On a roller deck, a tote stop rises between two rollers on two plastic guide sleeves. When a full tote runs in, the sleeves need a hold above their feet.

Datum: the stop's centre, z = 0 on the deck's thin floor. The sleeves are 22 across and 82 tall, at x = ±120, screwed down at z = 0. The tote pushes along y with 800 N, shared by both, at up to z = 132.

The deck's steel side rails have inner faces at x = ±242, with 6.6 holes at y = ±26, z = 22. The neighbouring rollers' undersides are at z = 52, and the lowered stop comes down to 55. An actuator with a 56 x 28 foot stands at the centre. It and the sleeves must lift out upward with this part in place.

Yearly need: 480.

The higher the hold, the lower its force, and the rollers allow a top at z = 48, 4 under them. There each sleeve presses with about 400 N × 132 / 46.75 = 1,130 N.

A flat strip on edge to that force is stiff: 2.5 mm S235, 76 wide, spanning from rail to rail. The bending moment is 1,130 N × 122 mm = 138 N m. At the weakest section, beside the actuator's opening, that gives 138,000 / 2,227 = 62 MPa.

Both ends are bent down 40 mm against the rails. They carry two M6 clinch nuts each, as 2.5 mm is too thin for a thread, so the screws go in from outside the deck.

The sleeve holes are 22.6, close enough to hold and free enough to lift through. The opening for the actuator is 60 x 32. It is laser-cut, bent and powder coated.

CAD program (FreeCAD, mm):

```python
"""Stop bridge. Spans from rail to rail and holds the sleeves halfway up, against a tote that runs into the blade. Actuator and sleeves lift out through it."""

import FreeCAD as App
import Part
from FreeCAD import Vector

CLINCH = {4: (5.4, 7.9, 2), 5: (6.4, 8.7, 2), 6: (8.7, 11, 4)}  # self-clinching nuts: hole, body, height
BAY_X = 242
DECK_RAIL_T = 2.5
ROD_X = 120
SLEEVE_D = 22
ACTUATOR_W = 28
ACTUATOR_L = 56
BRIDGE_W, BRIDGE_Z0, BRIDGE_Z1, BRIDGE_SCREW_Y, BRIDGE_SCREW_Z = 76, 8, 48, 26, 22
X = Vector(1, 0, 0)
Z = Vector(0, 0, 1)
SIDES = (-1, 1)


def holes(points, d, depth, way=Z):
    """Holes into a face that looks along way."""
    return [Part.makeCylinder(d / 2, depth, Vector(*p), way * -1) for p in points]


def rounded(length, width, height, radius, z):
    """A block on z, centred in x and y, with its upright edges rounded."""
    box = Part.makeBox(length, width, height, Vector(-length / 2, -width / 2, z))
    edges = [e for e in box.Edges if abs(e.CenterOfMass.z - z - height / 2) < 1e-6]
    return box.makeFillet(radius, edges)


def bent(x, z0, z1, radius):
    """A block from -x to x, with its two upper edges along y rounded."""
    box = Part.makeBox(2 * x, BRIDGE_W, z1 - z0, Vector(-x, -BRIDGE_W / 2, z0))
    edges = [
        e for e in box.Edges
        if abs(e.CenterOfMass.z - z1) < 1e-6 and abs(abs(e.CenterOfMass.x) - x) < 1e-6
    ]
    return box.makeFillet(radius, edges)


t = DECK_RAIL_T
bridge = bent(BAY_X, BRIDGE_Z0, BRIDGE_Z1, 2 * t).cut(bent(BAY_X - t, BRIDGE_Z0, BRIDGE_Z1 - t, t))

cutters = [rounded(ACTUATOR_L + 4, ACTUATOR_W + 4, t, 5, BRIDGE_Z1 - t)]
cutters += holes([(s * ROD_X, 0, BRIDGE_Z1) for s in SIDES], SLEEVE_D + 0.6, t)
for a in SIDES:
    cutters += holes([(a * BAY_X, b * BRIDGE_SCREW_Y, BRIDGE_SCREW_Z) for b in SIDES], CLINCH[6][0], t, X * a)

result = bridge.cut(cutters).removeSplitter()
Part.show(result)
```
